This screw fastens the painted ears of 19-inch equipment to rack rails, and it is driven one-handed, often unseen. Ten million are needed a year. Distances run from the bearing face under the head.

- Female thread: 10-32 UNF 2B, minor diameter 3.96 to 4.17 mm. Full engagement is needed from 1.8 to 12.8 mm. The screw must find this hole by feel.
- Nylon washer: 11.2 mm across, 0.8 mm thick, bore 4.5 mm. It is pushed on from the tip, may stretch 7%, and must then stay on and turn freely under the head.
- Driver: No. 2 cross bit. Its cone is 26.5° a side down to 2.29 mm, with an end sloping 28° from flat.
- Room: 3.2 mm above the face, 21.8 mm below it; the next screw is 12.7 mm away.
- Load: 2.7 N m with 2.8 kN of clamp, without yielding.
- Dry indoor air; black.
- The header sinks only one round hollow and one straight-walled socket.

The washer decides the shank. A rolled thread starts from a blank at the pitch diameter, 4.24 mm, so stopping the thread 1.2 mm short of the head leaves a neck on which the 4.5 mm bore turns freely. The 4.76 mm crests keep the washer on and stretch it 5.8% in passing. Full thread runs from 1.2 to 14.5 mm.

A 3.1 mm pilot has 0.86 mm of play in the smallest hole, and a cone of 19° a side then centres the screw.

The head is a low dome as wide as the washer, 2.8 mm high after the recess is sunk. The bit's taper cannot be headed as wings, so a round hollow carries the conical seat and an upright cross takes the torque. Its 4.6 mm span meets the bit's cone at the mouth, so the bit bears at two levels.

The material is 23MnB4, cold headed, then hardened because the small wing flanks are heavily loaded. Black oxide adds only about a micron to the thread.

The part in FreeCAD (millimetres):

```python
"""Screw. The tip is at z = 0 and the head is up; the brief's bearing face is at z = LENGTH."""

from math import radians, sqrt, tan
import FreeCAD as App
import Part
from FreeCAD import Vector

INCH = 25.4
LENGTH = 0.75 * INCH  # from the bearing face to the tip
THREAD_D = 4.76  # 10-32 UNF-2A (ASME B1.1), right hand; drawn plain at its major diameter
PITCH = INCH / 32
BLANK_D = THREAD_D - 0.65 * PITCH  # before rolling; in the middle of the 2A pitch diameters
NECK_L = 1.2  # plain, and holds the washer; full thread within two pitches of the head (ASME B18.6.3)
NECK_R = 0.25  # fillet under the head
PILOT_D = 3.1
PILOT_L = 2.1
PILOT_R = 0.2
LEAD_ANGLE = 19  # a side, from the pilot up to the crests
HEAD_D = 11.2
HEAD_H = 2.9
RIM_H = 0.8
RIM_TOP_R = 0.2
RIM_UNDER_R = 0.4
SEAT_ANGLE = 26.5  # a side
ROOT_D = 2.29  # where the seat meets the floor
FLOOR_ANGLE = 28
WING_SPAN = 4.6  # the cone's diameter at the mouth; below it the wings stand upright instead of sloping
WING_W = 1.0
WING_R = 0.15  # corners of the punch's blades
WING_WEB = 0.8  # steel between the wings and the bearing face
CORE_DRAFT = 1  # a round core rises from the seat between the wings, instead of flutes
TOP_Z = LENGTH + HEAD_H
THREAD_END = LENGTH - NECK_L
DOME_H = HEAD_H - RIM_H
DOME_R = ((HEAD_D / 2) ** 2 + DOME_H**2) / (2 * DOME_H)


def dome_z(diameter):
    """Height of the dome at this diameter."""
    return TOP_Z - DOME_R + sqrt(DOME_R**2 - (diameter / 2) ** 2)


ROOT_Z = dome_z(WING_SPAN) - (WING_SPAN - ROOT_D) / 2 / tan(radians(SEAT_ANGLE))
POINT_Z = ROOT_Z - ROOT_D / 2 * tan(radians(FLOOR_ANGLE))
SEAT_Z = LENGTH + WING_WEB  # top of the seat, and floor of the wings
SEAT_D = ROOT_D + 2 * (SEAT_Z - ROOT_Z) * tan(radians(SEAT_ANGLE))
CORE_D = SEAT_D + 2 * (TOP_Z - SEAT_Z) * tan(radians(CORE_DRAFT))


def lead_z(diameter):
    """Height at which the lead cone has this diameter."""
    return PILOT_L + (diameter - PILOT_D) / 2 / tan(radians(LEAD_ANGLE))


def half_section():
    """Pilot, lead cone, thread, neck and domed head, with the floor, seat and core of the recess."""
    crown = Vector(CORE_D / 2, 0, dome_z(CORE_D))
    mid_d = (HEAD_D + CORE_D) / 2
    outline = Part.makePolygon([
        crown,
        Vector(SEAT_D / 2, 0, SEAT_Z),
        Vector(ROOT_D / 2, 0, ROOT_Z),
        Vector(0, 0, POINT_Z),
        Vector(0, 0, 0),
        tip,
        Vector(PILOT_D / 2, 0, PILOT_L),
        Vector(THREAD_D / 2, 0, lead_z(THREAD_D)),
        Vector(THREAD_D / 2, 0, THREAD_END),
        Vector(BLANK_D / 2, 0, THREAD_END),
        neck,
        rim_under,
        rim_top,
    ])
    dome = Part.Arc(rim_top, Vector(mid_d / 2, 0, dome_z(mid_d)), crown).toShape()
    return Part.Face(Part.Wire(outline.Edges + [dome]))


tip, neck = Vector(PILOT_D / 2, 0, 0), Vector(BLANK_D / 2, 0, LENGTH)
rim_under, rim_top = Vector(HEAD_D / 2, 0, LENGTH), Vector(HEAD_D / 2, 0, LENGTH + RIM_H)

screw = half_section().revolve(Vector(0, 0, 0), Vector(0, 0, 1), 360)
for corner, radius in ((tip, PILOT_R), (neck, NECK_R), (rim_under, RIM_UNDER_R), (rim_top, RIM_TOP_R)):
    # A full circle has a single vertex, on the section
    circles = [
        e for e in screw.Edges
        if len(e.Vertexes) == 1 and e.Vertexes[0].Point.distanceToPoint(corner) < 1e-4
    ]
    screw = screw.makeFillet(radius, circles)

# Wings of the recess
wing = Part.makeBox(WING_SPAN, WING_W, TOP_Z - SEAT_Z, Vector(-WING_SPAN / 2, -WING_W / 2, SEAT_Z))
wing = wing.makeFillet(WING_R, [e for e in wing.Edges if abs(e.tangentAt(e.FirstParameter).z) > 0.99])
wings = wing.fuse(wing.rotated(Vector(0, 0, 0), Vector(0, 0, 1), 90)).removeSplitter()

result = screw.cut(wings).removeSplitter()
Part.show(result)
```
